Four round capacitors stand in a row inside an earthed steel enclosure. This part is the floor under them. Sizes count from the centre of its underside.

- Cans: 44.5 mm across, bottom edge rounded 2.5 mm, centred at x = ±23.75 and ±71.25 mm. Square-cornered boards, 44.5 mm wide, stand between them.
- If the clamping slips, the cans may move at most 2 mm sideways.
- End brackets stop the row lengthwise: 16 mm wide steel feet from x = ±95 to ±106.5 mm, joined on for good. Clamping pulls each up with 150 N.
- Mounting: four M6 bolts on 212 x 36 mm. Their toothed washers, up to 12 mm across, must earth the part.
- Room: 255 x 60 mm. A strap round the cans begins 21 mm up.
- The bank weighs 1.07 kg and is shipped lying on any side.
- Air up to 60 °C; 10,000 a year.

The brackets stop the row lengthwise, so this part has to stop it sideways. I fold a 1.5 mm plate into a shallow channel, 48 mm wide inside, which leaves 1.75 mm beside each can. The flanges rise 5.5 mm above the floor. The lowest 2.5 mm faces the can's rounded edge, so 3 mm meets straight wall.

The inside bend radius is 0.8 mm. That keeps 46.4 mm of floor flat, and the 44.5 mm boards stand square on it.

The flanges are 197 mm long and end before the bolts. If they ran on, a 12 mm washer would reach y = 24 mm and ride up the bend, which starts at 23.2 mm. Slots 1.5 mm wide part each flange from the flat end and reach past the bend's start, so the fold does not tear the plate.

At 229 x 51 mm it fits the bay, with 7.2 mm holes for the M6 bolts. DC01 folds and welds well, and 10,000 a year pay for a progressive die. It is painted black; the toothed washers cut through to bare steel.

CAD program (build123d, mm):

```python
"""Base."""

from build123d import *

SHEET, BEND = 1.5, 0.8
BASE_L, BASE_W, BASE_END_W, BASE_CORNER = 229, 51, 50, 1.5
FLANGE_L, FLANGE_H = 197, 7
RELIEF_W, RELIEF_DEPTH = 1.5, 2.6
MOUNT_D, MOUNT_GRID = 7.2, (212, 36)  # for the host's M6 or 1/4 in bolts, whose toothed washers earth the frame


def bent_line(points, radius):
    with BuildLine() as line:
        FilletPolyline(*points, radius=radius)
    return line.wire()


def bent_strip(line, thickness, width, plane):
    """A strip whose middle follows the line."""
    with BuildPart() as strip:
        with BuildSketch(plane):
            trace(line, thickness)
        extrude(amount=width / 2, both=True)
    return strip.part


def base_line():
    y = (BASE_W - SHEET) / 2
    return bent_line([(-y, FLANGE_H), (-y, SHEET / 2), (y, SHEET / 2), (y, FLANGE_H)], BEND + SHEET / 2)


channel = bent_strip(base_line(), SHEET, FLANGE_L, Plane.YZ)
with BuildPart() as base:
    with BuildSketch():
        RectangleRounded(BASE_L, BASE_END_W, BASE_CORNER)
        Rectangle(FLANGE_L, BASE_W, mode=Mode.SUBTRACT)
        with GridLocations(FLANGE_L + RELIEF_W, BASE_END_W, 2, 2):
            SlotOverall(2 * RELIEF_DEPTH, RELIEF_W, rotation=90, mode=Mode.SUBTRACT)
        with GridLocations(*MOUNT_GRID, 2, 2):
            Circle(MOUNT_D / 2, mode=Mode.SUBTRACT)
    extrude(amount=SHEET)
    add(channel)

result = base.part
```
